When a welding robot turns too far about its vertical axis, a striker on the column hits one of two polyurethane buffers, and this part carries both buffers and passes the blow into the drum round the base. The drum is 8 mm steel plate of 148 mm outer radius with its upper rim at z = 207 mm; the buffers are 20 mm across and 16 long, have M6 studs 10 mm long, and sit back to back at 185 mm radius and z = 196, facing along the direction of travel. The drive's peak torque of 1,500 N m arrives there as 8.1 kN, from either side.

A short lug would load the thin drum at one spot. I give the block a saddle that follows the wall over 60 degrees, 155 mm of length to weld along, and 16 mm thick.

From its middle a nose runs out to 198 mm radius, 3 mm past the buffers. It is 24 mm wide, so the two studs share one tapped hole with 4 mm between their ends, and 20 mm high, like the buffers. At the nose's root the blow bends it with 8,100 × 21 = 170 N m, or 89 MPa on the 20 × 24 section. That is a quarter of the steel's yield, and 6 mm radii soften the corners.

The whole outline lies in one plane, so it is laser-cut from 20 mm plate; drilling and tapping the cross hole is the only other work. S355 welds to the drum without preheating at this thickness.

CAD program (build123d, mm):

```python
"""Stop block. A saddle, welded along the guard's rim, with a nose for the buffers.

z = 0 is the block's mid-height, which lies at z = 196 on the robot, counted from the base's underside.
"""

from types import SimpleNamespace as Sizes
from build123d import *

GUARD_R = 148
STOP_X = 185
STOP_HALF = 12
STOP_THICK = 20


def facing(way, x=0, y=0, z=0):
    """A place whose z points the given way."""
    normal = [(1 if way[0] == "+" else -1) * (way[1] == name) for name in "XYZ"]
    return Plane((x, y, z), x_dir=(0, 1, 0) if way[1] == "X" else (1, 0, 0), z_dir=normal).location


HERE = Location()


def turned(profile, places=(HERE,), mode=Mode.ADD):
    """Revolves a profile of (diameter, z) corners; a third number chamfers that corner."""
    corners, points = [Vector(p[0] / 2, p[1]) for p in profile], []
    for k, p in enumerate(profile):
        here, others = corners[k], (corners[k - 1], corners[(k + 1) % len(corners)])
        points += [here + (o - here).normalized() * p[2] for o in others] if len(p) > 2 else [here]
    with BuildPart(mode=Mode.PRIVATE) as feature:
        with BuildSketch(Plane.XZ):
            Polygon(*points, align=None)
        revolve(axis=Axis.Z)
    add([p * feature.part for p in places], mode=mode)


def bored(places, d, depth, above=0, lead=0):
    """Flat-bottomed or through holes, going down from each place."""
    mouth = [(d, -lead), (d + 2 * lead, 0)] if lead else [(d, above)]
    turned([(0, -depth), (d, -depth), *mouth, (0, above)], places, Mode.SUBTRACT)


def outline(points, radius=0):
    """A polygon's sketch; a third number rounds that corner."""
    with BuildSketch(mode=Mode.PRIVATE) as sketch:
        Polygon(*[p[:2] for p in points], align=None)
        for p in points:
            if r := p[2] if len(p) > 2 else radius:
                fillet(sketch.vertices().sort_by_distance((*p[:2], 0))[0], r)
    return sketch.sketch


def rectangle(x0, x1, y0, y1, radius=0):
    return outline([(x0, y0), (x1, y0), (x1, y1), (x0, y1)], radius)


SADDLE = Sizes(thick=16, angle=30, nose=198)

with BuildPart() as stop:
    with BuildSketch(Plane.XY.offset(-STOP_THICK / 2)) as plan:
        Circle(GUARD_R + SADDLE.thick)
        Polygon((0, 0), *[Vector(250, 0).rotate(Axis.Z, side * SADDLE.angle) for side in (-1, 1)], align=None, mode=Mode.INTERSECT)
        add(rectangle(0, SADDLE.nose, -STOP_HALF, STOP_HALF, 2))
        Circle(GUARD_R, mode=Mode.SUBTRACT)
        fillet(plan.vertices().filter_by(lambda v: abs(abs(v.Y) - STOP_HALF) < 0.01 and v.X < STOP_X), 6)
    extrude(amount=STOP_THICK)
    bored([facing("+Y", STOP_X, STOP_HALF)], 6, 2 * STOP_HALF)

result = stop.part
```
